- Purpose: closes the top of the open slot through which a delivery robot's laser scanner looks out, and ties the overhanging front together. Food may be spilled above it.
- Datum: floor under the drive axle, x rearward, mm.
- Side walls: inner faces at y = ±198.8.
- Front panel: face at x = -300, with a lip that runs back to x = -284, top at z = 291.2.
- The slot's back wall ends at z = 291.2. Seen from above, its face has a flat nose 90 wide at x = -182, then runs at 45 degrees to x = -28 at the side walls. Midway along each slope a lug, 12 × 1.2, rises another 1.2. It is tacked from inside the robot.
- The scanner's head reaches z = 283, and nothing may touch it.
- 300 a year.

The front lip and the back wall end at one height, so this part can stay flat. It is laser-cut 1.21 steel, the gauge of a light skin, and it welds to the walls without burning through.

It lies on the front lip with a lap of about 13.6, enough for spot welds, and spans the full width between the side walls. Its underside is 8 above the scanner.

Toward the rear it follows the wedge of the back wall and extends at most 8 behind it, measured along x. That covers the wall's edge and leaves everything behind open, so the lugs can be reached and tacked from inside. The two lug slots are 13 × 1.7 for lugs of 12 × 1.2. This play lets the wedge settle between roof and floor before anything is welded, while still fixing its place within half a millimetre.

The model, in CadQuery:

```python
"""Slot roof. Its underside is at z = 0 here, which is 291.2 above the floor; x and y are the robot's."""

import cadquery as cq

T_SKIN = 1.21
LUG, LUG_PLAY = 12, 0.25  # lugs in laser-cut slots set pieces to each other for welding
HALF_L, HALF_W = 300, 200
IN_L, IN_W = HALF_L - T_SKIN, HALF_W - T_SKIN
SLOT_END_X = -28
NOSE_HALF = 45
NOSE_X = SLOT_END_X - (IN_W - NOSE_HALF)  # the wedge runs at 45 degrees and leaves the lidar 270
SLOT_LAP = 8


def both_sides(*corners):
    """The corners, and their mirror images across the x axis in the order that closes the outline."""
    return [*corners, *[(x, -y) for x, y in corners[::-1]]]


def wedge_seat(body):
    """Opens the slot's floor or roof behind the slot wall, and slots it for the wall's lugs."""
    opening = (
        cq.Workplane("XY")
        .polyline(both_sides((NOSE_X + SLOT_LAP, NOSE_HALF), (SLOT_END_X + SLOT_LAP, IN_W), (0, IN_W)))
        .close()
        .extrude(T_SKIN)
    )
    lug_slot = (
        cq.Workplane("XY")
        .box(LUG + 4 * LUG_PLAY, T_SKIN + 2 * LUG_PLAY, 2 * T_SKIN)
        .translate((0, -T_SKIN / 2, 0))
        .rotate((0, 0, 0), (0, 0, 1), 45)
        .translate(((NOSE_X + SLOT_END_X) / 2, (NOSE_HALF + IN_W) / 2, 0))
    )
    return body.cut(opening).cut(lug_slot).cut(lug_slot.mirror("XZ"))


roof = (
    cq.Workplane("XY")
    .polyline(both_sides((T_SKIN - IN_L, IN_W), (SLOT_END_X + SLOT_LAP / 2, IN_W)))
    .close()
    .extrude(T_SKIN)
)

result = wedge_seat(roof)
```
